This vessel holds the packed bed of a chromatography column: 80 mL of silica gel in a straight section, at least five times as tall as it is wide, with the bands visible and a place at the outlet for a wad of glass wool. It joins two borosilicate 3.3 neighbours on one vertical axis, leak-tight and without a step: a throat 10 mm outside and 5 mm inside at the bottom, and a reservoir foot 32 mm outside and 27 mm inside, 215 mm higher. Two padded clamps for 20 to 40 mm rounds carry the column by it, it sees common organic solvents and 0.5 bar of gas, and 3,000 are needed a year.

The bed settles the bore. At 25 mm, 80 mL stands 163 mm high, 6.5 widths; at 20 mm it would need 255 mm, more than the 215 mm between the neighbours. I use drawn borosilicate 3.3 tube, which fuses to both of them, and neck and flare it on the glass lathe.

The wall is 2.5 mm throughout, so the outside is 30 mm and suits the clamps. Gas gives only 0.05 × 12.5 / 2.5 = 0.25 MPa of hoop stress. About 185 mm stays parallel, leaving some 20 mm for sand over the bed.

The bottom is a 15 mm radius drawn into the 10 mm throat through a 3 mm blend, so the wool lodges in a smooth funnel. Over the last 12 mm the top flares from 30 to 32 mm, and the bore with it from 25 to 27 mm, to meet the reservoir without a ledge.

CAD program (FreeCAD, mm):

```python
"""Column tube, upright, its origin at the centre of the round bottom, 17 mm above the joint with the throat.

THROAT_Z, BOTTOM_Z and SEAM_Z are heights in the whole column, above its drip tip: the throat joint, this origin
and the reservoir joint.
"""

import FreeCAD as App
import Part
from FreeCAD import Vector
from math import acos, atan2, cos, hypot, radians, sin, tan

THROAT_Z = 69
BOTTOM_Z = 86
SEAM_Z = 284
SEAM_D = 32
TUBE_D, FLARE_L = 30, 12
TUBE_WALL = 2.5
BLEND_R, EASE_R = 3, 20  # blends at steps, and at slight changes of slope
STEM_D = 10


def tangent(radius, r, z):
    """Where the line from (r, z) touches a sphere about the origin, on the equator's side."""
    turn = acos(radius / hypot(r, z))
    angle = atan2(z, r) + (turn if z < 0 else -turn)
    return radius * cos(angle), radius * sin(angle)


TUBE_L, TUBE_KNEE = SEAM_Z - BOTTOM_Z, (STEM_D / 2, -TUBE_D / 2 + 0.5)
TUBE_OUT = [(STEM_D / 2, THROAT_Z - BOTTOM_Z), (*TUBE_KNEE, BLEND_R), tangent(TUBE_D / 2, *TUBE_KNEE),
            (TUBE_D / 2, 0, TUBE_D / 2 * cos(radians(30)), -TUBE_D / 2 * sin(radians(30))),
            (TUBE_D / 2, TUBE_L - FLARE_L, EASE_R), (SEAM_D / 2, TUBE_L - 2, EASE_R), (SEAM_D / 2, TUBE_L)]


def blend(before, corner, after, radius):
    """Start, middle and end of the arc that rounds a corner between two lines."""
    back = (before - corner).normalize()
    ahead = (after - corner).normalize()
    half = back.getAngle(ahead) / 2
    reach = radius / tan(half)
    middle = corner + (back + ahead).normalize() * (radius / sin(half) - radius)
    return corner + back * reach, middle, corner + ahead * reach


def outline(profile):
    """The edges of a profile in the XZ plane, from its first point to its last."""
    points = [Vector(p[0], 0, p[1]) for p in profile]
    edges = []
    start = points[0]
    for i in range(1, len(profile)):
        p, end = profile[i], points[i]
        if len(p) == 4:
            edges.append(Part.Arc(start, Vector(p[2], 0, p[3]), end).toShape())
        elif len(p) == 3:
            first, middle, end = blend(points[i - 1], points[i], points[i + 1], p[2])
            edges.append(Part.makeLine(start, first))
            edges.append(Part.Arc(first, middle, end).toShape())
        else:
            edges.append(Part.makeLine(start, end))
        start = end
    return edges


def inset(edge, distance):
    """An upward edge of the outline, moved towards the axis along its normals."""
    a, b = edge.FirstParameter, edge.LastParameter
    start, middle, end = [edge.valueAt(t) + edge.tangentAt(t).cross(Vector(0, 1, 0)) * distance
                          for t in (a, (a + b) / 2, b)]
    if isinstance(edge.Curve, Part.Circle):
        return Part.Arc(start, middle, end).toShape()
    return Part.makeLine(start, end)


outer = outline(TUBE_OUT)
inner = [inset(edge, TUBE_WALL) for edge in outer]

# The tube is open at both ends
bottom_r, bottom_z = TUBE_OUT[0]
top_r, top_z = TUBE_OUT[-1]
bottom = Part.makeLine(Vector(bottom_r - TUBE_WALL, 0, bottom_z), Vector(bottom_r, 0, bottom_z))
top = Part.makeLine(Vector(top_r, 0, top_z), Vector(top_r - TUBE_WALL, 0, top_z))

section = Part.Face(Part.Wire([bottom, *outer, top, *reversed(inner)]))
tube = section.revolve(Vector(0, 0, 0), Vector(0, 0, 1), 360)

result = tube
Part.show(result)
```
